Design the inner half of an axle housing for a 3.9 kg rover. Datum: differential centre; x toward the car's middle, y across, z up.

- A cover closes it at x = 0. The same part must serve front and rear axles.
- Differential on y: bearings 10 x 15 x 4 at 10.5 to 14.5 mm each side; ring gear 38.6 mm across at y = 5 to 10, case 25.4 mm.
- Pinion on x: head 15.6 mm, bearings 5 x 10 x 4 at x = 22 to 26 and 28 to 32. A spur hub turns from x = 32.5.
- Wishbone pins, 3 mm, along x at y = ±19, z = -18; the wishbone fills x up to 16.
- Upper links: screws at y = ±19, z = 19, against x = 11.
- Shock tower: screws at y = ±8, z = 28.5, against x = 11 in front and x = 3 behind.
- Chassis plate at z = -23, screws at (19.8, ±11.5). Brace at z = 10, screws at (27.8, ±9).
- Loads: 1.2 N m at the ring gear; 110 N from each shock.
- Grit outside, grease inside. 24 a year.

Bearings, arms, tower and plate all meet here, so one body holds every position. At 24 a year a mould cannot pay, and powder-printed PA12 forms the undercut room and side lugs in one piece.

The room is 41 mm across around the ring gear and only 27 mm beside it. That leaves solid nylon at y = -4 for the two cover screws. The side walls are 2.5 mm.

Printed bores are too rough for bearings, so the seats are cut afterwards. Two dowel holes fix the cover first, because the differential's seats are half in each piece. Pinion seats are 9.97 mm for a press fit, with a 2 mm shoulder between the bearings. The differential's seats are 15 mm and end in 13.4 mm bores, which trap the bearings.

The tower lug is 8 mm thick, from x = 3 to 11. Its two faces are the two tower positions, so one part serves both axles. Hinge bores are reamed to 3.05 mm.

CAD program (CadQuery, mm):

```python
"""Gearbox. The inner half, about the differential's centre: pinion nose, tower lug and link lugs."""

import cadquery as cq

PLATE_Z = 64
PLATE_T = 3
FLOOR = PLATE_Z + PLATE_T
PILOT = 2.3
LEAD_IN = 0.4
SHAFT_Z = 90
BOX_R, BOX_HALF, BOX_NOSE = 23.5, 13, 32
BOX_FEET = (19.8, 11.5)
BOX_SCREWS, BOX_DOWELS = [(-4, 19), (-4, -18)], [(-10, 16), (-10, -16)]
BIG, SMALL = (10, 15, 4), (5, 10, 4)  # bearings 6700 and MR105: bore, outside, width
SMALL_SEAT = SMALL[1] - 0.03
DIFF_BEARING_Y, PINION_BEARINGS_U, DIFF_FLOAT = 10.5, (22, 28), 0.1
RING_TEETH = 38
BEVEL_MODULE = 1
CASE_R = 12.7
PIN_D = 2
PIN_SEAT = 1.98
BRACE_Z = 100
BRACE_FRONT = (27.8, 9)
PIVOT_Y, LOWER, UPPER = 19, -18, 19
ARM_ROOT = 16
PLAY = 0.15
HINGE_BORE = 3.05
LUG_U = (3, 11)
TOWER_SCREW = (8, 118.5)


def block(x, y, z, r):
    """A block over three spans; its edges along x have the radius r."""
    return (
        cq.Workplane("YZ", origin=(x[0], (y[0] + y[1]) / 2, (z[0] + z[1]) / 2))
        .rect(y[1] - y[0], z[1] - z[0])
        .extrude(x[1] - x[0])
        .edges("|X")
        .fillet(r)
    )


def holes(axis, a, b, d, centres=((0, 0),)):
    """Cutters for round holes from a to b."""
    plane = {"x": "YZ", "y": "ZX", "z": "XY"}[axis]
    return cq.Workplane(plane).workplane(offset=a).pushPoints(centres).circle(d / 2).extrude(b - a)


def lead_in(at, way, d):
    """The chamfer at the mouth of a bore that runs from at along way."""
    return cq.Solid.makeCone(d / 2 + LEAD_IN, d / 2 - LEAD_IN, 2 * LEAD_IN, cq.Vector(*at), cq.Vector(*way))


def both(u, v):
    return [(u, -v), (u, v)]


def pair(u, v):
    return [(-u, v), (u, v)]


FOOT = FLOOR - SHAFT_Z
HUB_END = DIFF_BEARING_Y + BIG[2]
DOWEL_DEPTH = 4.5

# Housing, differential boss and hinge lugs
box = (
    cq.Workplane("XY", origin=(0, 0, FOOT))
    .box(BOX_R, 2 * BOX_HALF, BOX_R - FOOT, centered=(False, True, False))
    .edges("|Y and >X and >Z")
    .fillet(8)
)
boss = cq.Workplane("XZ").moveTo(0, -10.5).threePointArc((10.5, 0), (0, 10.5)).close().extrude(16, both=True)
box = box.union(boss)
box = box.union(block((ARM_ROOT + PLAY, BOX_R), (-PIVOT_Y - 4, PIVOT_Y + 4), (FOOT, LOWER + 4), 2))

# Pinion nose, tower lug and link lugs
box = box.union(block((BOX_R, BOX_NOSE), (-BOX_HALF, BOX_HALF), (-8.5, BRACE_Z - SHAFT_Z), 2))
box = box.union(block(LUG_U, (-BOX_HALF, BOX_HALF), (BOX_R - 1, TOWER_SCREW[1] - SHAFT_Z + 4.5), 3))
link_lugs = (
    cq.Workplane("YZ", origin=(LUG_U[0], 0, 0))
    .pushPoints(pair((10 + PIVOT_Y) / 2, UPPER))
    .slot2D(PIVOT_Y - 10 + 7.4, 7.4)
    .extrude(LUG_U[1] - LUG_U[0])
)
box = box.union(link_lugs)

# Room for ring gear and case, bearing seats, and the holes for dowels, hinge pins and feet.
# Seats and their shoulders are cut from the dowels after printing.
box = (
    box.cut(holes("y", -DIFF_BEARING_Y, DIFF_BEARING_Y, 2 * CASE_R + 1.6))
    .cut(holes("y", 3.5, DIFF_BEARING_Y, RING_TEETH * BEVEL_MODULE + 3))
    .cut(holes("y", -HUB_END - DIFF_FLOAT, HUB_END, BIG[1]))  # H7; the mesh presses the ring gear's bearing home, and the other one floats
    .cut(holes("y", -16, 16, BIG[1] - 1.6))
    .cut(holes("x", ARM_ROOT + PLAY, BOX_R, HINGE_BORE, pair(PIVOT_Y, LOWER)))
)
for y, z in pair(PIVOT_Y, LOWER):
    box = box.cut(lead_in((ARM_ROOT + PLAY, y, z), (1, 0, 0), HINGE_BORE))
    box = box.cut(lead_in((BOX_R, y, z), (-1, 0, 0), HINGE_BORE))

# Blind dowel holes, tight in the gearbox, with a lead-in and the drill's point
mouth_r = PIN_D / 2 + LEAD_IN
for y, z in BOX_DOWELS:
    dowel_hole = (
        cq.Workplane("XY", origin=(0, y, z))
        .polyline([
            (0, 0),
            (0, mouth_r),
            (mouth_r - PIN_SEAT / 2, PIN_SEAT / 2),
            (DOWEL_DEPTH, PIN_SEAT / 2),
            (DOWEL_DEPTH + 0.3 * PIN_SEAT, 0),
        ])
        .close()
        .revolve(360, (0, 0), (1, 0))
    )
    box = box.cut(dowel_hole)
box = box.cut(holes("z", FOOT, FOOT + 8, PILOT, both(*BOX_FEET)))

# Pinion bore and bearing seats
box = box.cut(holes("x", 0, PINION_BEARINGS_U[0], 17.2)).cut(holes("x", 0, BOX_NOSE, SMALL[1] - 1.4))
for u in PINION_BEARINGS_U:
    box = box.cut(holes("x", u, u + SMALL[2], SMALL_SEAT))
box = box.cut(lead_in((PINION_BEARINGS_U[0], 0, 0), (1, 0, 0), SMALL_SEAT))
box = box.cut(lead_in((BOX_NOSE, 0, 0), (-1, 0, 0), SMALL_SEAT))

# Screw holes
box = (
    box.cut(holes("x", *LUG_U, PILOT, pair(PIVOT_Y, UPPER) + pair(TOWER_SCREW[0], TOWER_SCREW[1] - SHAFT_Z)))
    .cut(holes("x", 0, 11, PILOT, BOX_SCREWS))
    .cut(holes("z", 0, BRACE_Z - SHAFT_Z, PILOT, both(*BRACE_FRONT)))
)

result = box
```
